Each end of a wound stator core needs a piece that keeps wire off the steel and holds the coil ends in shape; that makes 4,000 a year. The core is 90 mm outside with a 50 mm bore. It has twelve teeth 7.2 wide, slots with their floor 39.2 from the axis and mouths 3 wide, and six 2.5 mm holes on an 83 mm circle, behind every second tooth. The coils are needle-wound on the teeth between 28.4 and 37.6 from the axis and build up to 5 mm at the ends. Wire and core must stay 3 mm apart along surfaces, at 453 V. At one end a wiring ring rests 8.5 above the core, centred by a skirt 80.5 across and 1.2 deep, with a 3 mm key in line with one tooth, the one at the index notch in the core's back. A rotor of 48.6 passes through the bore.

The 3 mm of separation sets the plate: 3 thick, with the core's own slot outline, so that the slot liners run through it. Glass-filled PA6 in V0 grade withstands the pull of the wire, and moulding forms plate, walls and pegs in one shot.

A guard ring stands outside the coils from 40.2 to 41.4, just beyond the slots, so it rests on an unbroken rim. It rises to 8.5, past the coils' 8, and carries the wiring ring. A notch 3.2 wide and 1.4 deep takes the key. Inside, a flag 7.4 wide on each tooth stops the turns from sliding into the bore.

Six tapered pegs, 2.25 at the root and 2 long, drop into the core's holes and keep the piece from turning until the coils trap it. They go in at six angles, 60 degrees apart, and only one suits the wiring ring, so at that end the guard's notch is set in line with the core's index notch, which shows beyond the plate's rim. Pegs and holes are symmetrical, so the same moulding fits either end.

The model, in build123d:

```python
"""End insulator."""

import math
from build123d import *
from build123d import topo_explore_connected_faces

DRAFT = 1
STATOR_BORE = 50
SLOTS = 12
TOOTH_W, SLOT_FLOOR, SLOT_MOUTH, TIP_ROOT, TIP_LAND = 7.2, 39.2, 3, 27.2, 26
PEG_CIRCLE = 83
PEG_D = 2.25
PEG_L = 2
PEGS = 6
PEG_ANGLE = 30
INSULATOR_D, INSULATOR_T, INSULATOR_H, GUARD_R, GUARD_T, GUARD_LEAN, FLAG_R, FLAG_W = 87, 3, 8.5, 40.2, 1.2, 0.15, 26, 7.4
LINER_T = 0.25
LINER_BEND_R = 0.6
CARRIER_SKIRT = 1.2
CARRIER_KEY_W = 3
CARRIER_PLAY = 0.1


def outline(corners, plane=Plane.XY):
    """A sketch through corners (u, v), or (u, v, radius) where they are rounded."""
    with BuildSketch(plane) as sketch:
        Polygon(*[c[:2] for c in corners], align=None)
        for u, v, radius in (c for c in corners if len(c) == 3):
            fillet(sketch.vertices().sort_by_distance((u, v, 0))[0], radius)
    return sketch.sketch


def half_section(corners):
    """The sketch of a round piece, from corners (radius, z)."""
    return outline(corners, Plane.XZ)


def inside_corners(part, above):
    """The sharp hollow edges of a cast or moulded piece above that height."""
    found = []
    for edge in part.edges():
        middle, faces = edge @ 0.5, topo_explore_connected_faces(edge, part)
        if middle.Z > above and len(faces) == 2:
            a, b = (Face(face).normal_at(middle) for face in faces)
            if a.dot(b) < 0.9 and part.is_inside(middle + (a - b).normalized() * 0.05):
                found.append(edge)
    return found


def slot_corners():
    """One slot, centred on +X: from the bore up one tooth, across the floor and back."""
    half = 180 / SLOTS
    flank_end = (SLOT_FLOOR - TOOTH_W / 2 * math.sin(math.radians(half))) / math.cos(math.radians(half))
    root, end = (Vector(along, -TOOTH_W / 2).rotate(Axis.Z, half) for along in (TIP_ROOT, flank_end))
    side = [(STATOR_BORE / 2 - 1, SLOT_MOUTH / 2), (TIP_LAND, SLOT_MOUTH / 2, 0.3), (root.X, root.Y, 0.3), (end.X, end.Y, LINER_BEND_R + LINER_T)]
    return [(c[0], -c[1], *c[2:]) for c in side] + side[::-1]


def stator_sketch(outside_d):
    with BuildSketch() as sketch:
        Circle(outside_d / 2)
        Circle(STATOR_BORE / 2, mode=Mode.SUBTRACT)
        slot = outline(slot_corners())
        with PolarLocations(0, SLOTS, 180 / SLOTS):
            add(slot, mode=Mode.SUBTRACT)
    return sketch.sketch


with BuildPart() as insulator:
    extrude(stator_sketch(INSULATOR_D), INSULATOR_T)
    # the guard outside the coil ends and a flag inside each
    revolve(half_section([(GUARD_R, INSULATOR_T), (GUARD_R + GUARD_T, INSULATOR_T), (GUARD_R + GUARD_T - GUARD_LEAN, INSULATOR_H), (GUARD_R + GUARD_LEAN, INSULATOR_H)]), Axis.Z)
    with BuildSketch(Plane.XY.offset(INSULATOR_T)):
        with PolarLocations(FLAG_R, SLOTS):
            RectangleRounded(GUARD_T, FLAG_W, GUARD_T / 3)
    extrude(amount=INSULATOR_H - INSULATOR_T, taper=DRAFT)
    fillet(inside_corners(insulator.part, INSULATOR_T - 0.1), GUARD_T / 4)
    # the notch that clocks the connection ring
    with Locations((GUARD_R, 0, INSULATOR_H)):
        Box(4 * GUARD_T, CARRIER_KEY_W + 2 * CARRIER_PLAY, CARRIER_SKIRT + 2 * CARRIER_PLAY, align=(Align.CENTER, Align.CENTER, Align.MAX), mode=Mode.SUBTRACT)
    with PolarLocations(PEG_CIRCLE / 2, PEGS, PEG_ANGLE):
        Cone(PEG_D / 2 - 0.1, PEG_D / 2, PEG_L, align=(Align.CENTER, Align.CENTER, Align.MAX))

result = insulator.part
```
